Design the rigid core of a robot mower's front caster wheel. Everything is measured from the wheel's middle plane and axis.

- Two sealed 608 bearings (8 x 22 x 7 mm) run on a fixed axle. Their inner faces stand 9 mm to either side of the middle.
- A soft thermoplastic tyre, 90 mm across and 42 mm wide, must stay on the core without glue, also when the caster scrubs sideways.
- A cover closes each side; it plugs into the rim, 67.5 mm across, from 14 to 20 mm out.
- Load: 57 N when the tail is lifted by hand, at up to about 105 rpm in use.
- Wet grass, grit and fertiliser.
- Quantity: 20,000 a year.

The tyre decides the material. A soft TPE moulded over polypropylene bonds to it without glue, and PP does not mind water or fertiliser. The load is small: 57 N over two bearing seats of 22 x 7 mm is 0.2 MPa.

The wheel is injection moulded and parted in its middle plane, so both sides draw freely and are alike. A hub, a 2.8 mm web in the middle and a rim 40 mm wide are all it needs.

Each bearing presses into a seat that tapers from 22.02 to 21.9 mm and stops on a shoulder 9 mm from the middle. The rim is 74.8 mm across in the middle and 73.2 mm at its edges. That slope lets it leave the mould, and the crown helps to keep the tyre from creeping sideways. It leaves 7.6 mm of soft tyre at the crown. Inside, the rim's edges are plain cylinders with slight draft, into which the side covers plug.

The model, in CadQuery:

```python
"""Caster wheel. With seats for two 608 bearings."""

import cadquery as cq

CASTER_RIM = [(36.6, 20), (37.4, 0)]  # radius and half width, at its edge and its middle


def lathe(profile):
    """A profile (radius, z), turned about z."""
    return cq.Workplane("XZ").polyline(profile).close().revolve(360, (0, 0), (0, 1))


def mirrored_in_z(half):
    return [*half, *((r, -z) for r, z in reversed(half) if z)]


wheel = lathe(mirrored_in_z([(9.3, 0), (9.5, 9), (10.95, 9), (11.01, 15.5), (11.4, 16), (13.6, 16), (13.8, 1.4), (33.4, 1.4), (33.8, CASTER_RIM[0][1]), *CASTER_RIM]))

result = wheel
```
